A rack frame changes its depth by moving a front and a rear rail along a loose connecting member, one on each side. We need 6,000 of these members a year; one piece should serve both sides. Heights are from its mid-line.

- The front rail's wall lies on the inner face, the rear rail's wall on the outer face.
- Both walls have M5 screw holes in rows at +10 and −10 mm, in columns 30 mm apart. Two columns clamp each lap, at 2.5 kN a screw.
- The rear screws' heads are on the inner face, flat underneath, 9.5 mm across and 1.2 mm high. The front wall must slide over them.
- Space between the walls: 2.3 mm. Height: 19.8 mm above the mid-line, 21 mm below. Length: 395 mm with the frame closed.
- With the frame at its longest, 1059 mm, 263 mm lies bare between the walls and carries 23.4 N m in the upright plane.
- The depth must adjust by 50 mm without moving screws.
- Indoor, dry.

Stepless adjustment under clamped screws calls for slots, and the heads must disappear into the bar's thickness. That settles a flat bar of DC01 steel, 390 × 39 × 2.28 mm, turret punched and powder coated.

Each end has two slots, 174 × 6 mm, in the screws' rows. The 6 mm width still passes M5 after coating. A 12 mm bridge at mid-length and 15 mm webs at the ends tie the strips together.

The rear slots get a milled seat, 10.5 mm wide and 1.35 mm deep, on the inner face. The heads then lie 0.15 mm below the surface and the front wall slides over them. A floor of 0.93 mm stays under each head.

The seated section is the weakest, with a modulus of about 360 mm³: 23,400 / 360 = 65 MPa, well under the steel's yield of about 140 MPa.

The bar is symmetrical about its mid-line, so the same piece turns over for the other side.

The model, in CadQuery:

```python
"""Sliding rail. A flat bar with two rows of slots; the seats of the rear ones lie in the face z = 0."""

import cadquery as cq

THREAD = 5
HEAD_H = 1.2  # height of the rear screws' heads
WAFER_D = 9.5  # these heads are flat underneath, so that they don't wedge the slots open
SLIDER_L, SLIDER_H = 390, 39
SLIDER_T = 2.28  # 13 gauge
SLOT_W, SLOT_WEB = 6, 15  # the web lies beyond each slot
BRIDGE = 12  # between front and rear slots
SLOT_L = (SLIDER_L - BRIDGE) / 2 - SLOT_WEB
SLOT_X = (BRIDGE + SLOT_L) / 2
HEAD_SINK = 0.15  # the rear slots have a flat seat, so that the front wall slides over the heads in them
SEAT_W, SEAT_DEPTH = WAFER_D + SLOT_W - THREAD, HEAD_H + HEAD_SINK
ROW_GAP = 20

seats = (
    cq.Workplane("XY")
    .pushPoints([(SLOT_X, -ROW_GAP / 2), (SLOT_X, ROW_GAP / 2)])
    .slot2D(SLOT_L - SLOT_W + SEAT_W, SEAT_W)
    .extrude(-SEAT_DEPTH)
)

rail = (
    cq.Workplane("XY")
    .rect(SLIDER_L, SLIDER_H)
    .rarray(2 * SLOT_X, ROW_GAP, 2, 2)
    .slot2D(SLOT_L, SLOT_W)
    .extrude(-SLIDER_T)
    .cut(seats)
)

result = rail
```
